Foot of a floor-standing robot: carries the turning arm, lets its cables in. Millimetres from turning axis and floor; x forward, y left.
- Floor: M16 at (±175,±175).
- Gear unit: face z130, spigot 180, twelve M12 on 130 from 15°, pin 8 at (80,0), drain 14 at (0,-65).
- Cable tube: 73, flange under z108, four M5 on 92 from 45°, O-ring 73×3.
- Stop pin: 28, at (-212,0), z94 to z182; held up to z134, bends ±22 along y above that.
- Cable clamp: z108, M5 at (-112,±45).
- Socket plate: centre (-380,0,100), facing backward, 30° up; M5 at ±45/±165 by ±55.
- Lid: centre (-281,124,162), M4 at ±36 by ±49.
- Rating plate: (-312,193,52), M3 at ±47 by ±29.
- Earth screw: M8, (-422,168,23).
- Inspection plug: M10, (-11,194,178).
- Front label: (196,0,118), M3 at ±36 by ±17.
- Locating pins at the foot's edge: (206,±80) and (80,±206).
- Arm turns above z200, and within radius 131 above z140; its stop dog above z171, beyond radius 204.
- Tilting 3,800 N m, twisting 1,850 N m; 400 yearly.

The part is a hollow drum with a cable box behind it, loaded mostly by tilting. Weight does no harm at the floor, so I take grey iron. At 400 a year, sand casting with a core forms drum, box and deck in one piece.

The gear unit sits on a deck 22 mm thick, from z 108 to z 130. Seven ribs, 12 mm thick, run from the deck to the drum wall. The eighth place, toward the rear, stays open so that cables can pass from the box. The drum's wall is about 14 mm and the box's 10 mm.

Only four corner pads touch the floor, each 104 mm square less the inner corner that the hollow cuts away. The rest stands 6 mm clear, so a bump under its middle cannot rock the foot and little has to be milled. The stop pin gets a solid boss with a slot above its seat, along which it can bend. Eight 8 mm holes drain the gutter round the deck. Walls lean 1 to about 2 degrees for the mould, and the main machined faces carry 3 mm of stock, the gear unit's seat 4 mm.

CAD program (CadQuery, mm):

```python
"""Base."""

import math
import cadquery as cq

DRAFT = 1.5  # of the sand castings
STOCK = 3  # on their machined faces
LEAD = 0.6  # lead-in chamfer of pilots and seats
CORD, GROOVE_DEPTH = 3, 2.4  # of the O-rings, and of their grooves in a face
PITCH = {3: 0.5, 4: 0.7, 5: 0.8, 6: 1.0, 8: 1.25, 10: 1.5, 12: 1.75, 16: 2.0, 25: 1.5}
CLEAR = {3: 3.4, 4: 4.5, 5: 5.5, 6: 6.6, 8: 9, 10: 11, 12: 13.5, 16: 18}


def top(z, x=0, y=0):
    return cq.Plane((x, y, z), (1, 0, 0), (0, 0, 1))


def bottom(z, x=0, y=0):
    return cq.Plane((x, y, z), (1, 0, 0), (0, 0, -1))


def left(y, x=0, z=0):
    """A face that looks toward +Y; its own axes are X and -Z."""
    return cq.Plane((x, y, z), (1, 0, 0), (0, 1, 0))


def rear(x, y=0, z=0):
    """A face that looks toward -X; its own axes are Y and -Z."""
    return cq.Plane((x, y, z), (0, 1, 0), (-1, 0, 0))


def raised(face, by):
    """The parallel face at a height over a face."""
    return cq.Plane(face.origin + face.zDir * by, face.xDir, face.zDir)


def polar(radius, angle, x=0, y=0):
    return x + radius * math.cos(math.radians(angle)), y + radius * math.sin(math.radians(angle))


def wall_face(x, y, heading, parting, z, draft=DRAFT):
    """A cast wall that leans in as it rises from a point on the parting; heading: the way that it faces."""
    out, lean = cq.Vector(*polar(1, heading), 0), math.tan(math.radians(draft))
    return cq.Plane(cq.Vector(x, y, z) - out * ((z - parting) * lean), (*polar(1, heading - 90), 0), out + cq.Vector(0, 0, lean))


def circle_of(pcd, count, start=0):
    return [polar(pcd / 2, start + 360 * k / count) for k in range(count)]


def grid(xs, ys):
    return [(x, y) for x in xs for y in ys]


def corners(points):
    """A polygon's corners (x, y[, radius]) as the circles that round them, anticlockwise; a hollow corner has a negative radius."""
    if sum(a[0] * b[1] - b[0] * a[1] for a, b in zip(points, points[1:] + points[:1])) < 0:
        points = points[::-1]
    circles = []
    for before, here, after in zip(points[-1:] + points[:-1], points, points[1:] + points[:1]):
        radius = here[2] if len(here) > 2 else 0
        corner = cq.Vector(here[0], here[1], 0)
        u, v = ((cq.Vector(p[0], p[1], 0) - corner).normalized() for p in (before, after))
        centre = corner + (u + v) * (radius / abs(u.cross(v).z)) if radius else corner
        circles.append((centre.x, centre.y, math.copysign(radius, v.cross(u).z)))
    return circles


def oblong(x0, x1, y0, y1, radius=0):
    return corners([(x0, y0, radius), (x1, y0, radius), (x1, y1, radius), (x0, y1, radius)])


def grown(circles, by):
    return [(x, y, r + by) for x, y, r in circles]


def tangents(circles):
    """The straight runs of a band laid anticlockwise round the circles: start, end and outward direction of each."""
    runs = []
    for (x0, y0, r0), (x1, y1, r1) in zip(circles, circles[1:] + circles[:1]):
        out = math.degrees(math.atan2(y1 - y0, x1 - x0) - math.acos(max(-1, min(1, round((r0 - r1) / math.hypot(x1 - x0, y1 - y0), 12)))))
        runs.append((polar(r0, out, x0, y0), polar(r1, out, x1, y1), out))
    return runs


def outline(work, circles):
    """Draws that band on a workplane: arcs and their tangents."""
    if len(circles) == 1:
        x, y, r = circles[0]
        return work.moveTo(x, y).circle(r)
    runs = tangents(circles)
    work = work.moveTo(*runs[-1][1])
    for (x, y, r), (_, _, way_in), (leave, end, way_out) in zip(circles, runs[-1:] + runs[:-1], runs):
        if abs(r) > 1e-6:
            turn = (way_out - way_in) % 360 if r > 0 else -((way_in - way_out) % 360)
            work = work.threePointArc(polar(r, way_in + turn / 2, x, y), leave)
        if math.dist(leave, end) > 1e-4:
            work = work.lineTo(*end)
    return work.close()


def prism(face, circles, start, end):
    """An outline extruded between two heights over a face."""
    return outline(cq.Workplane(raised(face, start)), circles).extrude(end - start)


def leaned(circles, rise, draft=DRAFT):
    """What draft leaves of an outline at a height over its foot."""
    return grown(circles, -abs(rise) * math.tan(math.radians(draft)))


def drafted(face, circles, start, end, edge=0, draft=DRAFT):
    """An outline drawn from one height to another with draft, and the far edge rounded."""
    foot = outline(cq.Workplane(raised(face, start)), circles)
    body = outline(foot.workplane(offset=end - start), leaned(circles, end - start, draft)).loft(ruled=True)
    if edge:
        body = body.faces(">Z" if end > start else "<Z").edges().fillet(edge)
    return body


def turned(profile, face=top(0)):
    """A profile of (radius, height[, corner radius]) revolved about the face's normal."""
    section = cq.Plane(face.origin, face.xDir, face.yDir * -1)
    return outline(cq.Workplane(section), corners(profile)).revolve(360, (0, 0, 0), (0, 1, 0))


def through(face, at, d, depth):
    """Like holes that pass through a wall."""
    return cq.Workplane(raised(face, 0.5)).pushPoints(at).circle(d / 2).extrude(-depth - 1)


def tapped(face, at, d, depth):
    """Blind holes with a thread's diameter and length, and the drill's end below it."""
    core, drilled = round(d - PITCH[d] + 0.01, 1), depth + 2.5 * PITCH[d]
    point = core / 2 / math.tan(math.radians(70))
    hole = turned([(0, 0.5), (d / 2, 0.5), (d / 2, -depth), (core / 2, -depth), (core / 2, -drilled), (0, -drilled - point)]).val()
    return cq.Workplane(face).pushPoints(at).eachpoint(lambda place: hole.moved(place), True)


def seat(z, d, height):
    """A round seat, bore or spot face, cut from its floor up to a height."""
    return cq.Workplane(top(z)).circle(d / 2).extrude(height)


def fitted_seat(z, d, height):
    """A fit has a lead-in at that height."""
    r = d / 2
    return turned([(0, 0), (r, 0), (r, height - LEAD), (r + LEAD, height), (0, height)], top(z))


WAIST_OUTPUT_BOLTS = circle_of(130, 12, 15)
WAIST_OUTPUT = 180
WAIST_BORE = 73
WAIST_DOWEL = (80, 0)
OUTPUT_PIN = (8, 20)
WAIST_DRAIN = [(0, -65)]  # the waist reducer's lowest grease port
FOOT, FOOT_PAD, FOOT_T, FOOT_RELIEF = 400, 104, 22, 6
ANCHORS = grid((-175, 175), (-175, 175))
DRUM_R, DRUM_TOP, DRUM_WALL = 193, 194, 14
DECK_UNDER, DECK_TOP = 108, 130
NECK_HALF, BOX_HALF, BOX_FRONT, BOX_REAR, BOX_TOP, BOX_WALL = 128, 192, -216, -416, 162, 10
SLOPE_ANGLE = 60
SLOPE = cq.Plane((-380, 0, 100), (0, -1, 0), (-math.sin(math.radians(SLOPE_ANGLE)), 0, math.cos(math.radians(SLOPE_ANGLE))))  # the socket face
BOX_PLAN = corners([(BOX_REAR, -BOX_HALF, 18), (BOX_FRONT, -BOX_HALF, 18), (BOX_FRONT, -NECK_HALF, 8), (-100, -NECK_HALF, 18),
                    (-100, NECK_HALF, 18), (BOX_FRONT, NECK_HALF, 8), (BOX_FRONT, BOX_HALF, 18), (BOX_REAR, BOX_HALF, 18)])
SOCKET_PLATE_SCREWS = grid((-165, -45, 45, 165), (-55, 55))
LID, LID_SCREWS = top(BOX_TOP, -281, 124), grid((-36, 36), (-49, 49))
SOCKET_WINDOW, LID_WINDOW = oblong(-166, 166, -46, 46, 11), oblong(-30, 30, -44, 44, 7)
RATING_PAD, RATING_SCREWS = wall_face(-312, BOX_HALF + 2, 90, FOOT_RELIEF, 52, 1), grid((-47, 47), (-29, 29))
EARTH_PAD = rear(BOX_REAR - 6, 168, 23)
WAIST_STOP = cq.Plane((-212, 0, BOX_TOP + 2), (0, 1, 0), (0, 0, 1))  # the dog meets it at 172 degrees
STOP_PIN_D, STOP_PIN_SEATED, STOP_PIN_FREE, STOP_PIN_SWING = 28, 40, 30, 22
BASE_TRUNK_PAD, TRUNK_SCREWS = bottom(DECK_UNDER, -112), [(0, -45), (0, 45)]
LABEL_PAD, LABEL_HOLES = wall_face(198, 0, 0, FOOT_RELIEF, 118, 1), grid((-36, 36), (-17, 17))
INSPECTION_HOLE = left(194, -11, 178)  # the plug's seat, milled into the top of its rib
TUBE_SCREWS = circle_of(92, 4, 45)


def connector_box(wall=0):
    beyond_slope = cq.Workplane(raised(SLOPE, -wall)).rect(600, 600).extrude(200)
    box = (
        drafted(top(0), grown(BOX_PLAN, -wall), FOOT_RELIEF, BOX_TOP - wall)
        .cut(beyond_slope)
        .faces(">Z").edges().fillet(3 if wall else 4)
    )
    if wall:
        box = box.union(drafted(top(0), grown(BOX_PLAN, -wall), FOOT_RELIEF, -14))
    return box


def base_skin():
    inset, near, far = FOOT / 2 - 3, FOOT / 2 - FOOT_PAD, FOOT / 2
    pads = [oblong(*sorted((x * near, x * far)), *sorted((y * near, y * far)), 14) for x, y in grid((-1, 1), (-1, 1))]
    drum = turned([(0, FOOT_RELIEF), (DRUM_R + 2, FOOT_RELIEF), (DRUM_R + 2, FOOT_T - 2), (DRUM_R, FOOT_T + 6, 8), (DRUM_R - 4.5, DRUM_TOP, 3), (DRUM_R - 4.5 - DRUM_WALL, DRUM_TOP, 3),
                   (DRUM_R - 7 - DRUM_WALL, DECK_TOP - 2, 8), (106, DECK_TOP - 2, 8), (99, DECK_TOP + 4), (0, DECK_TOP + 4)], cq.Plane((0, 0, 0), (-1, 0, 0), (0, 0, 1)))
    base = (
        connector_box()
        .cut(seat(DECK_UNDER, 2 * DRUM_R - 20, DRUM_TOP - DECK_UNDER))
        .union(drum)
        .union(drafted(top(0), oblong(-inset, inset, -inset, inset, 14), FOOT_RELIEF, FOOT_T - 1))
    )
    for pad in pads:
        base = base.union(drafted(top(0), pad, FOOT_RELIEF, FOOT_T + 2, 1.5))
        base = base.union(drafted(top(0), pad, FOOT_RELIEF, -STOCK, draft=2))
    for boss in [
        drafted(top(0), oblong(178, 199.5, -52, 52, 7), FOOT_RELIEF, 88, 1.5, draft=1),  # label pads at the front
        drafted(top(0), oblong(177, 198, -50, 50, 7), FOOT_RELIEF, 148, 2, draft=1),
        drafted(top(0), oblong(-29, 7, 180, 199, 7), FOOT_RELIEF, 191, 2, draft=1),  # rib under the inspection hole
        drafted(top(0), oblong(BOX_REAR - 6 - STOCK, -400, 150, 187, 7), FOOT_RELIEF, 40, 3),  # earth boss
        drafted(top(0), oblong(-370, -254, 176, BOX_HALF + 2, 7), FOOT_RELIEF, 92, 2, draft=1),  # pad of the rating plate
        drafted(WAIST_STOP, oblong(-44, 44, -22, 22, 16), -8, 0),
    ]:
        base = base.union(boss)
    for p in [(206, 80), (206, -80), (80, 206), (80, -206)]:  # notches for locating pins
        base = base.cut(drafted(top(0, *p), [(0, 0, 10)], FOOT_T + 2, FOOT_RELIEF - 1))
    return base


def base_core():
    """The room under the ribbed deck and in the connector box."""
    inner = DRUM_R - DRUM_WALL
    rib = corners([(92, DECK_UNDER + 9), (92, DECK_UNDER - 8), (inner - 12, 22), (inner + 6, 22), (inner + 6, DECK_UNDER + 9)])
    room = (
        connector_box(BOX_WALL)
        .union(prism(LID, LID_WINDOW, -BOX_WALL - 2, 0))
        .union(prism(SLOPE, SOCKET_WINDOW, -BOX_WALL - 2, 0))
        .cut(turned([(0, DECK_UNDER + 1), (DRUM_R - 1, DECK_UNDER + 1, 4), (DRUM_R - 3, DRUM_TOP), (0, DRUM_TOP)]))
        .cut(drafted(WAIST_STOP, oblong(-48, 48, -36, 28, 16), 0, -78, 6))
        .union(turned([(0, -16), (inner + 0.4, -16), (inner + 1, FOOT_RELIEF), (inner - 2, DECK_UNDER + 4, 10), (88, DECK_UNDER + 4, 6), (80, DECK_UNDER - STOCK),
                       (33, DECK_UNDER - STOCK), (32, DECK_TOP + 20), (0, DECK_TOP + 20)]))
    )
    for angle in (0, 45, 90, 135, 225, 270, 315):
        room = room.cut(prism(cq.Plane.named("XZ"), rib, -6, 6).rotate((0, 0, 0), (0, 0, 1), angle))
    return room.cut(drafted(BASE_TRUNK_PAD, oblong(-12, 12, -58, 58, 8), -8, 0))


base = base_skin().cut(base_core())

# faces
foot_faces = cq.Workplane("XY").rarray(FOOT - FOOT_PAD, FOOT - FOOT_PAD, 2, 2).rect(128, 128).extrude(-STOCK - 1)
spot_faces = cq.Workplane(top(FOOT_T)).pushPoints(ANCHORS).circle(16).extrude(3)
earth_face = prism(top(FOOT_RELIEF - 1), oblong(BOX_REAR - 24, BOX_REAR - 6, 138, 199, 8.5), 0, 37)
plug_seat = prism(top(166, -11, 194), oblong(-28, 28, 0, 18, 8.5), 0, 27)
stop_pin_slot = (
    cq.Workplane(raised(WAIST_STOP, -STOP_PIN_FREE))
    .slot2D(2 * STOP_PIN_SWING + STOP_PIN_D + 2, STOP_PIN_D + 2)
    .extrude(STOP_PIN_FREE)
)
stop_pin_seat = cq.Workplane(raised(WAIST_STOP, -STOP_PIN_FREE)).circle(STOP_PIN_D / 2).extrude(-STOP_PIN_SEATED)
base = (
    base.cut(foot_faces)
    .cut(seat(DECK_UNDER - STOCK - 1, 160, STOCK + 1))  # screw face under the deck
    .cut(seat(DECK_UNDER, WAIST_BORE + 2.6 * CORD, GROOVE_DEPTH))  # O-ring seat of the guard tube
    .cut(spot_faces)
    .cut(earth_face)
    .cut(plug_seat)
    .cut(stop_pin_slot)
    .cut(stop_pin_seat)
)

# fits
base = (
    base.cut(fitted_seat(DECK_TOP, WAIST_OUTPUT, 4))  # reducer seat
    .cut(fitted_seat(DECK_UNDER + 1, WAIST_BORE, DECK_TOP - DECK_UNDER - 1))  # guard tube bore
)

# holes
pin_r, pin_depth = OUTPUT_PIN[0] / 2, OUTPUT_PIN[1] / 2 + 1.5  # takes half of a dowel
dowel_hole = turned(
    [(0, 0.5), (pin_r, 0.5), (pin_r, -pin_depth), (0, -pin_depth - pin_r / math.tan(math.radians(70)))],
    top(DECK_TOP, *WAIST_DOWEL),
)
for holes in [
    through(top(FOOT_T + 2), ANCHORS, CLEAR[16], FOOT_T + 2),  # anchor holes
    through(top(DECK_TOP), WAIST_OUTPUT_BOLTS, CLEAR[12], DECK_TOP - DECK_UNDER),  # reducer screws
    tapped(bottom(DECK_UNDER), TUBE_SCREWS, 5, 12),  # guard tube screws
    through(top(DECK_TOP), WAIST_DRAIN, 14, DECK_TOP - DECK_UNDER),  # way of the drain nipple
    dowel_hole,
    through(top(DECK_TOP - 2), circle_of(300, 8, 22.5), 8, DECK_TOP - DECK_UNDER - 6),  # deck drains
    through(LID, LID_SCREWS, 4, BOX_WALL),  # lid screws
    through(SLOPE, SOCKET_PLATE_SCREWS, 5, BOX_WALL),  # socket plate screws
    tapped(RATING_PAD, RATING_SCREWS, 3, 7),  # rating plate screws
    tapped(LABEL_PAD, LABEL_HOLES, 3, 6),  # label pad threads
    tapped(BASE_TRUNK_PAD, TRUNK_SCREWS, 5, 11),  # trunk clamp screws
    through(EARTH_PAD, [(0, 0)], 8, 17),  # earth screw
    through(INSPECTION_HOLE, [(0, 0)], 10, 21),  # inspection hole
]:
    base = base.cut(holes)

result = base
```
